At the shoulder of a robot's arm, this part joins the boom's two 3 mm steel side plates, whose outer faces are 164 mm apart, and houses the bearings on a fixed 40 mm pin that carries up to 30 kN. The bearings are two bronze bushes, 46 mm outside and 30 mm long, pressed in from the ends, each with a 1 mm flange that runs against a column wall; the walls are 178 mm apart. The boom's top plate curls round the part at 29 mm radius, and a magnetic scale with a 56 mm bore is glued on, 50 mm from the middle. Both bushes must be greased through one M6 nipple; 12 a year.

The scale asks for 56 mm outside, which also clears the curled plate by 1 mm. With a 46 mm bore for the bushes, the wall is 5 mm.

That is ample. Each bush's centre lies 8 mm inboard of its side plate, so 15 kN bends the tube with 120 Nm; over a section modulus of 9,390 mm³ this is 13 MPa.

The length of 175 mm leaves 1.5 mm to each column wall, of which the bush's flange takes 1 mm. The tube therefore stands 5.5 mm proud of each side plate, and a weld fits round it there.

A 6 mm hole for the nipple enters 28 mm from the middle, between the bushes, so grease fills the cavity and reaches both. S355 welds to the boom. The piece is turned, with a 0.8 mm lead at each end of the bore for pressing. The welds lie over the bush seats and draw them in, so the bore is first turned 0.5 mm under size, and both seats are finished to 46 mm in line once the tube is welded into the boom.

The model, in CadQuery:

```python
"""Boom boss."""

import cadquery as cq

COLUMN_T = 5
WAIST_HALF = 94
BOOM_PIN = 40
BOOM_BOSS = 56
BUSH_WALL = 3
SIDE_GAP = 1.5
NIPPLE_Z = 28

half, seat = WAIST_HALF - COLUMN_T - SIDE_GAP, BOOM_PIN / 2 + BUSH_WALL

boss = (
    cq.Workplane("XY")
    .circle(BOOM_BOSS / 2)
    .circle(seat)
    .extrude(half, both=True)
    .faces("|Z")
    .edges(cq.selectors.RadiusNthSelector(1))
    .chamfer(1.5)
    .faces("|Z")
    .edges(cq.selectors.RadiusNthSelector(0))
    .chamfer(0.8)
)

# for a DIN 71412 nipple
nipple_hole = cq.Workplane("XZ").center(0, NIPPLE_Z).circle(6 / 2).extrude(BOOM_BOSS)

result = boss.cut(nipple_hole)
```
